Each leg of a walking robot hangs on the end of a servo, and this part joins that end to the frame. Taking the middle of the servo's end face as datum, the case is 28.5 mm wide and 34 mm high, and 2 mm bevels down its upright edges leave the face 24.5 mm wide, with M2.5 threads at ±8 mm across and ±6 mm up; screws may enter by 3 mm at most. Flat 2 mm frame plates lie directly above and below, 34 mm apart. The leg lifts with up to 3.9 N m and swings with up to 4.7 N m. It has to find its place on the lower plate before it is screwed down. Behind the servo, 14 mm is free before the battery hatch. Thirty a year.

A moment of 3.9 N m has to pass from four short screws into two plates, so this is a solid block, milled from 6061-T6. Its height equals the servo's 34 mm, and both plates clamp flat on it.

The block is 8 mm thick. Counterbores 4.5 mm deep leave a 3.5 mm web under the screw heads, so an M2.5 x 6 screw enters the servo by 2.5 mm, and by 2.74 mm at the long end of its ±0.24 mm tolerance. A 3 mm web would let that longest screw in by 3.24 mm, which is over the servo's limit. If the servo tips about its upper edge, each lower screw pulls with about 69 N. The swing's 4.7 N m pulls harder: if the servo turns about a side edge of its face, 12.25 mm from the middle, each screw on the far side pulls with about 111 N, which is still little for an M2.5 screw.

Two ears, 3 mm long and 28.7 mm apart, centre the servo within 0.1 mm a side. Between the servo's bevels and the ears' own 0.4 mm chamfers, they touch its sides over 0.6 mm, so they can't be shorter. Each end has two M3 threads, 27 mm apart and 8 mm deep, and two 3 mm dowel holes between them. Only the lower end needs dowels, but with both ends alike one program machines either, and the block can't be fitted upside down.

The model, in build123d:

```python
"""Hip mount, drawn lying on its back: y is up as fitted, and z points out toward the servo."""

from build123d import *

UP = (Align.CENTER, Align.CENTER, Align.MIN)
X, Y, Z = Vector(1, 0, 0), Vector(0, 1, 0), Vector(0, 0, 1)


def grid(dx, dy, x=0, y=0):
    """The four corners of a hole pattern dx by dy about (x, y)."""
    return [(x + i * dx / 2, y + j * dy / 2) for i in (-1, 1) for j in (-1, 1)]


CLEAR = {2: 2.2, 2.5: 2.7, 3: 3.4, 4: 4.3}
PITCH = {2: 0.4, 2.5: 0.45, 3: 0.5, 4: 0.7}
SERVO_W = 28.5
SERVO_D = 34
FACE = SERVO_D / 2
END_HOLES = (16, 12)
MOUNT_T, MOUNT_W, MOUNT_EAR, MOUNT_PLAY, MOUNT_BORE, MOUNT_WEB, MOUNT_SCREW_Y, MOUNT_TAP, MOUNT_EDGE = 8, 34, 3, 0.2, 5, 3.5, 13.5, 8, 0.4  # the web keeps the longest M2.5 x 6 screw within the servo's 3 mm
DOWEL_D = 3
DOWEL_Y = 8
DOWEL_HOLE = 4.5

# Stands between the frame plates; the hip servo's end seats on z = 0 between two ears
with BuildPart() as mount:
    with Locations((0, 0, -MOUNT_T)):
        Box(MOUNT_W, SERVO_D, MOUNT_T + MOUNT_EAR, align=UP)
    Box(SERVO_W + MOUNT_PLAY, SERVO_D, MOUNT_EAR, align=UP, mode=Mode.SUBTRACT)
    chamfer(mount.edges().filter_by(Axis.Y).group_by(Axis.Z)[-1], MOUNT_EDGE)
    with Locations(Plane((0, 0, -MOUNT_T), z_dir=-Z, x_dir=X)):
        with Locations(*grid(*END_HOLES)):
            CounterBoreHole(CLEAR[2.5] / 2, MOUNT_BORE / 2, MOUNT_T - MOUNT_WEB, MOUNT_T)
    for j in (-1, 1):
        with Locations(*[Plane((i * MOUNT_SCREW_Y, j * FACE, -MOUNT_T / 2), z_dir=-Y * j) for i in (-1, 1)]):
            Cylinder(1.5, MOUNT_TAP, align=UP, mode=Mode.SUBTRACT)  # M3
            Cylinder((3 - PITCH[3]) / 2, MOUNT_TAP + 2, align=UP, mode=Mode.SUBTRACT)
        with Locations(*[Plane((i * DOWEL_Y, j * FACE, -MOUNT_T / 2), z_dir=Y * j) for i in (-1, 1)]):  # both ends alike
            CounterSinkHole(DOWEL_D / 2, DOWEL_D / 2 + 0.3, DOWEL_HOLE, 90)

result = mount.part
```
